One flank of a lunar rover's drum needs a cover that also radiates heat. It wraps two 826 mm bulkheads from the top (0°) to a belly sheet at 141°, and ends at a shell 929 mm behind the front edge. M4 threads lie 10 mm from the front edge at 21°, 66° and 114°, and at 921 mm at 5°, 84° and 133°. M5 screws of outer panels cross it at 42°, 90° and 138°, at 86 and 626 mm; more pass through a gap along the top. Three heat plates, 855 × 57 mm, are glued inside at 21°, 66° and 114°, and bring 315 W at 70 °C. The panels hide more than half of the outside. The rock is at −20 °C, in vacuum. Two a year.

This is a radiator as much as a cover, so it should conduct well and be black. I use 2 mm 5052 aluminium, rolled to 413 mm inside and painted. Heat has to spread at most about 170 mm from a plate, to the skin's lower corners.

At 70 °C the black face gives rock at −20 °C about 500 W/m². Some 0.4 m² stays bare, so the skin sends off about 200 W directly. The rest of the 315 W must warm the panels and leave from them, which needs a test.

The sheet runs from 0.5° to 140.9° and is 928.5 mm long. The half degree leaves 3.6 mm on this side of the top line for the panel screws there. Six 4.5 mm holes meet the bulkheads' threads, and six of 5.5 mm pass the panel screws. All are laser-cut in a flat blank of about 1,015 × 928 mm, which needs only rolling.

The model, in build123d:

```python
"""Side skin: x points to the drum's top (0 degrees), and z runs back from the front edge.
FRONT_X, SEAM_X, SKIN_MID_X and PANEL_BOLTS count from a point 1026 mm behind that edge."""

import math
from build123d import *

CLEAR = {3: 3.4, 4: 4.5, 5: 5.5, 6: 6.6, 8: 9, 10: 11, 12: 13.5}  # ISO 273
SPOT = {3: 6.5, 4: 8.5, 5: 9.5, 6: 11, 8: 15, 10: 18, 12: 20}  # counterbores, DIN 974
DRUM_R = 415
SKIN_T = 2
FRONT_X = -1026
SEAM_X = -97
FRAME_R = DRUM_R - SKIN_T
BULKHEAD_T = 20
PANEL_ANGLES = (0, 42, 90, 138, 222, 270, 318)
PANEL_BOLTS = (-940, -400, 130)
SKIN_GAP, SKIN_SEAM, SKIN_FRONT_BOLTS, SKIN_MID_BOLTS, SKIN_MID_X = 0.5, 141, (21, 66, 114, 152), (5, 84, 133, 145), -105
BELOW = (Align.CENTER, Align.CENTER, Align.MAX)


def radial(angle, r, z):
    return Rot(0, 0, angle) * Pos(r, 0, z) * Rot(0, 90, 0)


def bore(places, d, depth, above=0):
    with Locations(*[place * Pos(0, 0, above) for place in places]):
        Cylinder(d / 2, depth + above, align=BELOW, mode=Mode.SUBTRACT)


def clear(places, m, depth, spot=0, above=0):
    """Clearance holes for screws of size m, counterbored spot deep."""
    bore(places, CLEAR[m], depth, above)
    if spot:
        bore(places, SPOT[m], spot, above)


def outline(points, plane=Plane.XY):
    """A closed outline; a third number is the radius of the arc that leads to that corner."""
    with BuildSketch(plane) as sketch:
        with BuildLine():
            for a, b in zip(points, [*points[1:], points[0]]):
                RadiusArc(a[:2], b[:2], b[2]) if len(b) > 2 else Line(a[:2], b[:2])
        make_face()
    return sketch.sketch


def section(points, edge=0, blend=0):
    """A half section (r, z), drawn anticlockwise; square outside corners are chamfered by edge, or all sharp ones rounded by blend."""
    out = []
    for a, b, c in zip([points[-1], *points], points, [*points[1:], points[0]]):
        u, v = Vector(*b[:2]) - Vector(*a[:2]), Vector(*c[:2]) - Vector(*b[:2])
        turn, straight = math.atan2(u.cross(v).Z, u.dot(v)), len(b) == len(c) == 2 and b[0] > 0
        wanted = blend * math.tan(abs(turn) / 2) * (abs(turn) > 0.5) if blend else edge * (math.sin(turn) > 0.99)
        size = min(wanted, *[(0.45 if blend else 0.3) * w.length for w in (u, v)]) * straight
        before, after = [tuple(Vector(*b) + w.normalized() * size)[:2] for w in (-u, v)]
        out += [before, (*after, -size / math.tan(turn / 2)) if blend else after] if size else [b]
    return outline(out, Plane.XZ)


def rolled(r, t, angles, z0, z1):
    """A strip of rolled sheet, r inside, between two angles."""
    with BuildPart() as strip:
        revolve(Rot(0, 0, angles[0]) * section([(r, z0), (r + t, z0), (r + t, z1), (r, z1)]), Axis.Z, angles[1] - angles[0])
    return strip.part


def both_sides(angles):
    return [s * a for a in angles for s in (1, -1)]


SKIN_L = SEAM_X - 0.5 - FRONT_X
SKIN_BOLTS = [(a, BULKHEAD_T / 2) for a in both_sides(SKIN_FRONT_BOLTS)] + [(a, SKIN_MID_X - FRONT_X) for a in both_sides(SKIN_MID_BOLTS)]
SIDE_SKIN = (SKIN_GAP, SKIN_SEAM - SKIN_GAP / 5)
angles = SIDE_SKIN

within = lambda a: angles[0] < a % 360 < angles[1]
with BuildPart() as sheet:
    add(rolled(FRAME_R, SKIN_T, angles, 0, SKIN_L))
    clear([radial(a, DRUM_R, z) for a, z in SKIN_BOLTS if within(a)], 4, SKIN_T + 1)
    if through := [radial(a, DRUM_R, x - FRONT_X) for a in PANEL_ANGLES for x in PANEL_BOLTS[:2] if within(a)]:
        clear(through, 5, SKIN_T + 1)

result = sheet.part
```
